After a trip, a breaker's handle must swing back to OFF by itself. This spring turns it. Heights are from the case floor beside the handle, radii from the handle's axis.

- Boss on the floor: 6.6 mm across, 1.9 mm high
- Handle: side face at 2.1 mm; a groove in it, at radius 4 to 6.2 mm, runs all round to 3.4 mm, which clears the parking post; its deep part, which has the end named below, goes on to 5.1 mm
- Fixed seat: a flat 4.3 mm from the axis, 1.9 mm high, from 4.5 to 8.7 mm beyond its tangent point
- Groove's end at OFF: 108° from that tangent point, in the ON direction
- Parking post: 10° before the groove's end, radius 4.5 to 5.8 mm, 3.1 mm high; it holds the wound spring until the handle goes in

The handle turns 85° to ON. Give 5 N mm at OFF, and stay far below the estimated 56 N mm that holds the handle at ON. Yearly need: 400,000.

With only 2.1 mm between floor and handle, a flat torsion spring is the way: 0.4 mm spring wire, with 3.2 turns at OFF and about 1.8 mm high. It is coiled and bent in one run.

Its stiffness is 206,000 x π x 0.4⁴ / 64 / (π x 8.2 x 3.2) = 3.1 N mm per radian. It sits at OFF already wound by 100°, which gives 5.5 N mm, and 185° at ON gives 10 N mm. The stress there is 32 x 10 / (π x 0.4³) = 1,600 MPa, so it takes hard-drawn spring wire.

The program draws the spring free. Coiled to the shape that it has at OFF, it would give nothing there instead of 5 N mm. So it is coiled with 3.2 - 100 / 360 = 2.92 turns, at a mean diameter of 8.2 x 3.2 / 2.92 = 9.0 mm. That clears the boss by 1.0 mm all round, enough to slip in beside the seat and the post. The pitch is 0.47 mm, so that the 3.44 turns at ON still fit into the same height.

The coil is left-handed, so switching ON winds it tighter. Its mean diameter then shrinks from 8.2 to 7.6 mm, which still clears the boss by 0.3 mm.

One leg runs straight for 6.8 mm and lies on the fixed seat. The other turns 3 mm toward the handle, at a radius of 5.4 mm when free and 5.1 mm at OFF. It stands 1.6 mm above the parking post, where the groove's end picks it up.

CAD program (FreeCAD, mm):

```python
"""Handle spring, drawn free; at OFF it sits wound by 100 degrees.

Z is the handle's axis and points toward the case floor, which lies at Z = 1.7.
"""

import math

import FreeCAD as App
import Part
from FreeCAD import Vector

TWIST_WIRE = 0.4
TWIST_R = 4.1
TWIST_PITCH = 0.43
TWIST_TURNS = 3.2
TWIST_LEG = 6.8
TWIST_PRELOAD = 100

# The sizes above hold at OFF; free, the same wire lies in fewer and wider turns of the same height
FREE_TURNS = TWIST_TURNS - TWIST_PRELOAD / 360
FREE_R = TWIST_R * TWIST_TURNS / FREE_TURNS
FREE_PITCH = TWIST_PITCH * TWIST_TURNS / FREE_TURNS


def turned(point, angle):
    return App.Rotation(Vector(0, 0, 1), angle).multVec(point)


def handle_spring_path():
    coil = Part.makeHelix(FREE_PITCH, FREE_PITCH * FREE_TURNS, FREE_R, 0, True).Edges[0]
    coil_start = coil.Vertexes[0].Point
    coil_end = coil.Vertexes[-1].Point
    knee = coil_start + Vector(0, 3, 0)
    foot = knee - Vector(0, 0, 3)

    radius = 0.6
    bend_start = knee - Vector(0, 0, radius)
    bend_end = knee - Vector(0, radius, 0)
    inset = radius * (1 - math.sqrt(0.5))
    bend_middle = knee - Vector(0, inset, inset)

    return Part.Wire([
        Part.makeLine(foot, bend_start),
        Part.Arc(bend_start, bend_middle, bend_end).toShape(),
        Part.makeLine(bend_end, coil_start),
        coil,
        Part.makeLine(coil_end, coil_end + turned(Vector(0, -TWIST_LEG, 0), -360 * FREE_TURNS)),
    ])


path = handle_spring_path()
d = TWIST_WIRE

profile = Part.Wire([Part.makeCircle(d / 2, Vector(FREE_R, 3, -3), Vector(0, 0, 1))])

result = path.makePipeShell([profile], True, False)
Part.show(result)
```
